- Couples a gear motor's shaft to a mop roller that the user slides on and off along its axis.
- Datum: the axis of the shaft's cross pin. Plus is toward the gearbox.
- Shaft: 6 mm. Cross pin: 2.5 mm thick, 14 long. A retaining clip's face lies at -4.3 mm.
- A seal housing begins at +9.25 mm.
- Roller tube: bore 39.6 mm, with three inner splines at 120°, each 2.4 mm wide and reaching in to radius 18.3. The tube arrives from the minus side.
- The part also centres the tube, whose other end has its own bearing.
- Torque: 0.35 N m in use, 0.8 N m when jammed, always in one direction.
- Wet, with hair and detergent.
- One in each robot, 50,000 a year.

The roller must find its drive blind, so the dog has three vanes that slip between the splines. Their front edges are gabled from 3.0 to 0.6 mm over 3 mm and slope inward, which leads the tube on at most angles; if a vane meets a spline's end squarely, a slight turn of the roller frees it. Because the torque has one direction, each vane needs to stand beside only one flank of its spline.

The vanes reach radius 19.65, which leaves 0.15 mm in the bore for centring. At 0.8 N m they push with 0.8/0.019 = 42 N. Shared by three, that bends a vane root to about 10 MPa; one vane alone would see about 31 MPa, which acetal still stands. Acetal also slides well when wet.

The cross pin lies in a slot that is open toward the gearbox. The 3 mm of material in front of it fits between pin and clip, so the dog can't wander. Pockets beside the slot keep the hub's walls even. The piece comes from a two-plate mould, gated in the hub.

The model, in CadQuery:

```python
"""Drive dog. Three gabled vanes centre the tube and push its splines; a cross pin in the slot drives it.

z runs along the shaft, plus toward the gearbox. The brief's datum, the cross pin's axis, lies at z = 24.25.
"""

import cadquery as cq

DRAFT = 0.6  # degrees, on every moulded wall over 3 mm high
THIN = 2  # floor of the pockets beside the slot
TUBE_IN = 19.8
SPLINE_W = 2.4
DOG_Z, DOG_L, DOG_PIN_Z, DOG_PIN_D, DOG_PIN_L, VANE_T = 20, 12, 24.25, 2.5, 14, 3.2

front, back, half, r = DOG_Z, DOG_Z + DOG_L, VANE_T / 2, TUBE_IN - 0.15
gable = [(half, back), (half - 0.1, front + 3), (0.3, front), (-0.3, front), (0.1 - half, front + 3), (-half, back)]
vane = (
    cq.Workplane("YZ", origin=(6, -(SPLINE_W / 2 + 0.1 + half), 0))
    .polyline(gable)
    .close()
    .extrude(16)
)
envelope = (
    cq.Workplane("YZ")
    .polyline([(0, front), (r - 2.5, front), (r - 0.1, front + 3), (r, back), (0, back)])
    .close()
    .revolve(360, (0, 0, 0), (0, 1, 0))
)

top = cq.Workplane("XY", origin=(0, 0, back))
dog = top.circle(9).extrude(-DOG_L, taper=DRAFT)
for k in range(3):
    dog = dog.union(vane.rotate((0, 0, 0), (0, 0, 1), 90 + 120 * k).intersect(envelope))

depth = DOG_L - THIN
pockets = (
    top.circle(7.2).extrude(-depth, taper=1)
    .cut(top.circle(5).extrude(-depth, taper=-1))
    .cut(top.rect(20, 6.6).extrude(-depth, taper=-1))
)
slot = top.slot2D(DOG_PIN_L + 1.6, DOG_PIN_D + 0.25).extrude(DOG_PIN_Z - DOG_PIN_D / 2 - back, taper=DRAFT)
bore = top.circle(6.3 / 2).extrude(-DOG_L, taper=DRAFT)

result = dog.cut(pockets).cut(slot).cut(bore)
```
